- A visible ring that closes the top of a robot's cup round its turning neck, and should look like rose-gold metal.
- Datum: the neck's axis at table level; y points back.
- Cup: the rim's plane is 99 mm high on the axis and falls 5° to the front. Inside radius there is 60.2 mm.
- Neck: 30.5 mm radius, turns freely inside the ring.
- Deck below: flat top 84.6 high, 2.6 thick. It offers four windows, 2.6 × 6.8 mm, at y ±32 with outer edges at x ±38.15, and one 2.9 mm hole at (0, 50).
- Fitted from above before the head goes on. No tool reaches it later, and it must not lift or rattle.
- Fingers press it down with about 20 N.
- 50,000 a year.

I make the ring a shallow dish, sunk about 8 mm at the neck, so the eye sees a bowl and not a flat lid. Its 59.7 mm radius leaves some 0.5 mm to the cup, and the hole, of 32 mm radius, leaves 1.5 mm round the neck.

ABS moulds the dish and all its fixings together and takes paint well. Metallic pigment in the plastic would show flow lines round the hole.

Four hooks, 6 mm wide and 1.2 mm thick at the tip, catch 0.6 mm under the deck. The front ones are shortest, about 7.8 mm, and the draft makes them 1.4 mm thick at the root. They bend by at most 1.5 × 1.4 × 0.6 / 7.8² = 2.1% strain, which ABS stands once. Their catches slope only 10°, too flat to slip out. The four ribs that stand on the deck are 0.15 mm longer than the room for them, and end at 84.45, so that the dish is sprung a little when the hooks snap in. With ribs that end at 84.6, level with the deck's top, the catches would just touch the deck, and a deck 0.1 mm too thin would leave 0.1 mm of play, and a rattle. With the longer ribs, such a deck still leaves the dish sprung by 0.05 mm. The ring is pressed down over each hook until it snaps, since the ribs stand beside the hooks and the dish must bend between them.

Four ribs stand on the deck and take finger pressure. A 2.6 mm pin in the rear hole sets the slope's direction. There is also a 14 × 2 mm slot at one side.

The part in build123d (millimetres):

```python
"""Rim insert."""

import math
from build123d import *

RIB = 1.2
DRAFT = 0.6
PLAY = 0.15
RIM_Z, RIM_SLOPE = 99, 5  # the body's rim falls toward the chest
EDGE_Z = 114.5
RIM = Plane(origin=(0, 0, RIM_Z)).rotated((RIM_SLOPE, 0, 0))
DISH_R, DISH_HOLE_R, DISH_LAND_R = 59.7, 32, 58.3
DISH_TOP = ((30, -8.3), (47, -5.2), (DISH_LAND_R, 0))  # radius, and depth under the rim
DISH_UNDER = ((30, -10.3), (47, -7.3), (62, -1.2))
DISH_SLOT, DISH_SLOT_AT = (14, 2), (49.3, -20.5)
SNAP_X = 38
SNAP_Y = 32
SNAP_W = 6
SNAP_T = 1.2
SNAP_CATCH = 0.6
SNAP_NOSE = 3
SNAP_SLOPE = 10  # the catching face can take up 0.1 mm at most, and is too flat to cam out
DISH_LEGS, DISH_LEG_W, DISH_KEY, DISH_KEY_D = [(x, y) for x in (-19, 19) for y in (-47, 47)], 7, (0, 50), 2.6
DISH_SPRING = 0.15  # the legs are so much too long, and the hooks hold the dish sprung against the deck
DECK_Z = 82
DECK_T = 2.6
DECK_TOP = DECK_Z + DECK_T
ON_FLOOR = (Align.CENTER, Align.CENTER, Align.MIN)


def tan(degrees):
    return math.tan(math.radians(degrees))


def level(z):
    return Plane.XY.offset(z)


def upright(y):
    """A sketch plane across y, with x to the right and z up; it looks forward."""
    return Plane.XZ.offset(-y)


def posts(points, d, tip, root, mode=Mode.ADD, plane=Plane.XY, draft=DRAFT):
    """Round posts, or the holes that core pins leave: d across at the tip, wider by the draft toward the root."""
    length = abs(root - tip)
    with Locations(plane), Locations(*[Location((x, y, tip), (0 if root > tip else 180, 0, 0)) for x, y in points]):
        if draft:
            Cone(d / 2, d / 2 + length * tan(draft), length, align=ON_FLOOR, mode=mode)
        else:
            Cylinder(d / 2, length, align=ON_FLOOR, mode=mode)


def holes(points, d, start, end, plane=Plane.XY):
    posts(points, d, start, end, Mode.SUBTRACT, plane, draft=0)


def ribs(places, length, thickness, tip, root, mode=Mode.ADD, plane=Plane.XY):
    """Straight ribs of that length and thickness at the tip, wider by the draft toward the root."""
    grow = 2 * abs(root - tip) * tan(DRAFT)
    for place in places:
        with BuildSketch(plane.offset(root)) as foot:
            with Locations(place):
                Rectangle(length + grow, thickness + grow)
        with BuildSketch(plane.offset(tip)) as top:
            with Locations(place):
                Rectangle(length, thickness)
        loft([foot.sketch, top.sketch], ruled=True, mode=mode)


def dish_layer(upper, lower):
    """The ring between two rows of (radius, depth) about the normal of the body's rim."""
    with BuildPart() as ring:
        with BuildSketch(Plane(RIM.origin, x_dir=RIM.x_dir, z_dir=-RIM.y_dir)):
            with BuildLine():
                ThreePointArc(*lower)
                ThreePointArc(*upper)
                Polyline(upper[-1], (lower[-1][0], upper[-1][1]), lower[-1])
                Line(upper[0], lower[0])
            make_face()
        revolve(axis=Axis(RIM.origin, RIM.z_dir))
    return ring.part


nose_z, root_z, face = DECK_Z - SNAP_NOSE, RIM_Z + 6, SNAP_X + PLAY + SNAP_CATCH
catch_z = DECK_Z - SNAP_CATCH * tan(SNAP_SLOPE)
with BuildPart() as under:
    ribs([Pos(x * (SNAP_X - SNAP_T / 2), y * SNAP_Y) for x in (-1, 1) for y in (-1, 1)], SNAP_T, SNAP_W, nose_z, root_z)
    for y in (-SNAP_Y, SNAP_Y):
        with BuildSketch(upright(y)):
            Polygon((SNAP_X - 0.5, nose_z), (SNAP_X, nose_z), (face, catch_z - 0.5), (face, catch_z),
                    (SNAP_X - 0.5, catch_z + (face - SNAP_X + 0.5) * tan(SNAP_SLOPE)), align=None)
            mirror(about=Plane.YZ)
        extrude(amount=SNAP_W / 2 - 0.3, both=True)
    ribs([Pos(p) for p in DISH_LEGS], DISH_LEG_W, RIB, DECK_TOP - DISH_SPRING, root_z)
    posts([DISH_KEY], DISH_KEY_D, DECK_Z, root_z)
    add(dish_layer(((30, 15), (44, 16), (DISH_LAND_R, 15)), [(r, z + 1) for r, z in DISH_UNDER]), mode=Mode.SUBTRACT)
with BuildPart() as dish:
    add(dish_layer(DISH_TOP, DISH_UNDER))
    posts([(0, 0)], 2 * DISH_R, DECK_Z, EDGE_Z, Mode.INTERSECT, draft=0)
    holes([(0, 0)], 2 * DISH_HOLE_R, DECK_Z, EDGE_Z)  # the neck turns freely in it
    with BuildSketch(level(DECK_Z)):
        with Locations(DISH_SLOT_AT):
            SlotOverall(*DISH_SLOT, rotation=90)
    extrude(amount=EDGE_Z - DECK_Z, mode=Mode.SUBTRACT)
    add(under.part)

result = dish.part
```
